- A spare mounting point on top of a robot's forearm, for users who add another hose or cable conduit.
- It sits on a milled pad, 32 mm along the arm and 140 mm across it.
- The pad has two M8 threads, 14 mm deep, 100 mm apart across the arm.
- Conduit holders have an M10 male stud, 12 mm long, and must stand midway between the two screws.
- Load: a conduit up to 48 mm in diameter, tugged as the arm moves.
- Dusty hall; often left unused for years, so it mustn't rust.
- 400 a year.

The pad has no thread in its middle, where the holder must stand, so a flat plate bridges the two screws and supplies one. It is 8 mm S235, laser cut to 140 x 60 mm with 6 mm corners, and zinc-plated against rust.

Two 9 mm holes, 100 mm apart, match the pad. At the centre an M10 thread goes right through. In 8 mm of steel it has more than five turns.

The pad closes the thread from below. A stud may therefore enter by 8 mm at most, and the holders' 12 mm stud alone would strike the pad while the holder is still 4 mm off the plate. So a thin M10 nut, zinc-plated and 5 mm high, comes with each plate and goes under the holder. Then 7 mm of the stud sit in the thread, which is more than four turns and suits a plastic holder that is tugged now and then, and the stud ends 1 mm above the pad. Until a holder is fitted, a stainless M10 set screw, 12 mm long, keeps the nut on the plate and dust out of the thread. Both are bought parts, to go on the robot's parts list; the program draws the plate alone. A thicker plate would need no nut, but would add weight on every arm for a mount that many users never need.

CAD program (build123d, mm):

```python
"""Hose plate. A spare mount for a conduit holder, on the rear pad."""

from typing import NamedTuple
from build123d import *

X, Y, Z = Vector(1, 0, 0), Vector(0, 1, 0), Vector(0, 0, 1)
PITCH = {3: 0.5, 4: 0.7, 5: 0.8, 6: 1, 8: 1.25, 10: 1.5, 12: 1.75, 16: 2, 20: 2.5}  # ISO 261 coarse
CLEAR = {3: 3.4, 4: 4.5, 5: 5.5, 6: 6.6, 8: 9, 10: 11, 12: 13.5, 16: 17.5, 20: 22}  # ISO 273 medium


def facing(origin, normal, across=None):
    """The plane through origin that looks along normal."""
    return Plane(origin, x_dir=across or (X if abs(normal.X) < 1e-6 else Y), z_dir=normal)


def grid(xs, ys):
    return tuple((x, y) for x in xs for y in ys)


def spun(outline, on=Plane.XY, blend=0):
    """The solid that a closed outline of (radius, z) sweeps about the plane's normal; blend rounds its corners."""
    with BuildPart() as solid:
        with BuildSketch(Plane.XZ) as section:
            Polygon(*outline, align=None)
            if blend:
                fillet([v for v in section.vertices() if v.X > 1e-6], blend)
        revolve(axis=Axis.Z)
    return on * solid.part.solid()


class Holes(NamedTuple):
    """Holes into a face. kind: drill, ream, tap (blind) or nut (tapped through). head: a counterbore's diameter and depth. fine: a fine thread's pitch.
    runout: how many pitches the drill goes past the thread."""
    on: Plane
    at: tuple
    d: float
    depth: float
    kind: str = "drill"
    head: tuple = ()
    fine: float = 0
    runout: float = 3

    @property
    def pitch(self):
        return self.fine or PITCH[self.d]

    @property
    def pilot(self):
        """Diameter and depth of the hole that is drilled first."""
        if self.kind in ("tap", "nut"):
            return self.d - self.pitch, self.depth + self.runout * self.pitch
        return (self.d - 0.3, self.depth + 1.5) if self.kind == "ream" else (self.d, self.depth)

    def places(self, lift=0):
        return [self.on.location * Pos(x, y, lift) for x, y in self.at]

    def solids(self):
        sizes = [*([self.head] if self.head else []), (self.d, self.depth), *([self.pilot] if self.kind in ("tap", "ream") else [])]
        outline, top = [(0, 0)], 0
        for d, depth in sizes:
            outline += [(d / 2, top), (d / 2, -depth)]
            top = -depth
        hole = spun([*outline, (0, top)] if self.depth else [(0, 0), (self.d / 2, 0), (0, -0.3 * self.d)])
        return [place * hole for place in self.places()]


class Flat(NamedTuple):
    """A rectangle that is face-milled right across."""
    on: Plane
    length: float
    width: float
    high: float

    def solids(self):
        return [self.on * Solid.make_box(self.length, self.width, self.high, Plane((-self.length / 2, -self.width / 2, 0)))]


CENTRE = ((0, 0),)


def machine(*features):
    """Cuts the features from the part that is being built."""
    add([solid for feature in features for solid in feature.solids()], mode=Mode.SUBTRACT, clean=False)


TOP_PAD_X, TOP_PAD_Z = (-135, 215), 252  # pads for the supplementary load
TOP_FLATS = [Flat(facing((x, 0, TOP_PAD_Z), Z, Y), 170, 44, 5) for x in TOP_PAD_X]
TOP_HOLES = [Holes(flat.on, grid([-50, 50], [0]), 8, 14, "tap") for flat in TOP_FLATS]
HOSE_PLATE_T = 8  # a thin nut under the holder keeps its 12 mm stud 1 mm off the pad
HOSE_PLATE_HOLE = Holes(Plane.XY.offset(HOSE_PLATE_T), CENTRE, 10, HOSE_PLATE_T, "nut")


def plate(outline, t, *features):
    with BuildPart() as piece:
        extrude(outline, amount=t, dir=Z)
        if features:
            machine(*features)
    return piece.part


def rounded_outline(length, width, radius, centre=(0, 0), holes=(), d=0):
    with BuildSketch() as outline:
        with Locations(centre):
            RectangleRounded(length, width, radius)
        if holes:
            with Locations(*holes):
                Circle(d / 2, mode=Mode.SUBTRACT)
    return outline.sketch


def hose_plate_outline():
    return rounded_outline(140, 60, 6, holes=TOP_HOLES[0].at, d=CLEAR[8])


result = plate(hose_plate_outline(), HOSE_PLATE_T, HOSE_PLATE_HOLE)
```
